Carries a camera and its video encoder inside a closed metal tube, and slides in from the front. Datum: the tube's front end, on its centre line.

- Tube: 238 mm long, with facing slots, 104.6 mm across and 2.3 mm high. A cap closes each end, on a 1 mm gasket that also covers the ends of the slots.
- Camera: M3 threads at ±15 across, ±16 along, centred 70 mm back. Its lens, 54 mm wide, lies 2 to 30 mm back and passes 1 mm above the plate's top.
- Encoder: M3 threads at ±14 across, 202 mm back.
- Two supports stand under the centre line, 70 and 202 mm back, each taking an M4 stud.
- Masses 0.38 and 0.13 kg, knocks of 10 g.
- 7 W of heat must reach the supports.
- Dry inside. Two per robot, 600 a year.

The slots ask for a flat plate 2 mm thick. I laser-cut it from 5052 and anodise it; no bend is needed. At 104 mm wide it has 0.3 mm of play on each side and 0.3 mm in height, enough to slide the full 238 mm without jamming. The two studs then fix it. Lengthwise it is 236 mm, 1 mm short of the tube at each end. At the full 238 mm it would have no play at all, and a plate cut or fixed only 0.2 mm off would push into a cap's gasket at the slots.

A 10 g knock on half a kilogram is only 50 N, so strength does not set the thickness. The plate also spreads the heat, and each support sits directly under one of the two units to keep the path short.

The lens would pass the plate with just 1 mm to spare. A notch, 64 mm wide and 34 mm deep, opens the front edge and gives it free room. A 60 mm square opening lies between camera and encoder. Six 3.4 mm holes take the units' screws from below, and two 4 mm holes the studs.

The part in build123d (millimetres):

```python
"""Sled. Slides in the tube's slots and is fixed to the two supports by studs; its y runs backward along the tube.

The origin is on the plate's underside, 130 behind the tube's front end and 30 below its centre line.
"""

from build123d import *

CLEAR = {3: 3.4, 4: 4.5, 5: 5.5, 6: 6.6, 8: 9, 10: 11}


def grid(x, y, centre=(0, 0)):
    """Four places, x and y to each side of the centre."""
    return [(centre[0] + i * x, centre[1] + j * y) for i in (-1, 1) for j in (-1, 1)]


def pair(x, y):
    return [(-x, y), (x, y)]


TUBE_BACK = -108
TUBE_NOSE = 130
SLED_T = 2
SLED_W = 52
SLED_END_PLAY = 1  # short of the tube at each end, clear of the caps' gaskets
CAMERA_Z = 60
CAMERA_SCREWS = grid(15, 16)
VIDEO_Z = -72
VIDEO_SCREWS = pair(14, 0)
KEEL_SCREWS = [(0, CAMERA_Z), (0, VIDEO_Z)]
CUT = Mode.SUBTRACT
LOW = (Align.CENTER, Align.CENTER, Align.MIN)


def bosses(d, zs, at=((0, 0),), on=Plane.XY, mode=Mode.ADD):
    with Locations(*[Location(on) * Pos(x, y, min(zs)) for x, y in at]):
        Cylinder(d / 2, abs(zs[1] - zs[0]), align=LOW, mode=mode)


def holes(d, zs, at=((0, 0),), on=Plane.XY):
    bosses(d, zs, at, on, CUT)


def flipped(points):
    return [(x, -y) for x, y in points]


def shifted(points, by):
    return [(x + by[0], y + by[1]) for x, y in points]


def sled_screws():
    return shifted(CAMERA_SCREWS, (0, -CAMERA_Z)) + shifted(VIDEO_SCREWS, (0, -VIDEO_Z))


with BuildPart() as p:
    with BuildSketch():
        with Locations((0, -(TUBE_NOSE + TUBE_BACK) / 2)):
            RectangleRounded(2 * SLED_W, TUBE_NOSE - TUBE_BACK - 2 * SLED_END_PLAY, 2)
        with Locations((0, -TUBE_NOSE)):  # room for the lens
            RectangleRounded(64, 70, 8, mode=CUT)
        with Locations((0, 6)):
            RectangleRounded(60, 60, 8, mode=CUT)
    extrude(amount=SLED_T)
    holes(CLEAR[3], (0, SLED_T), sled_screws())
    holes(4, (0, SLED_T), flipped(KEEL_SCREWS))

result = p.part
```
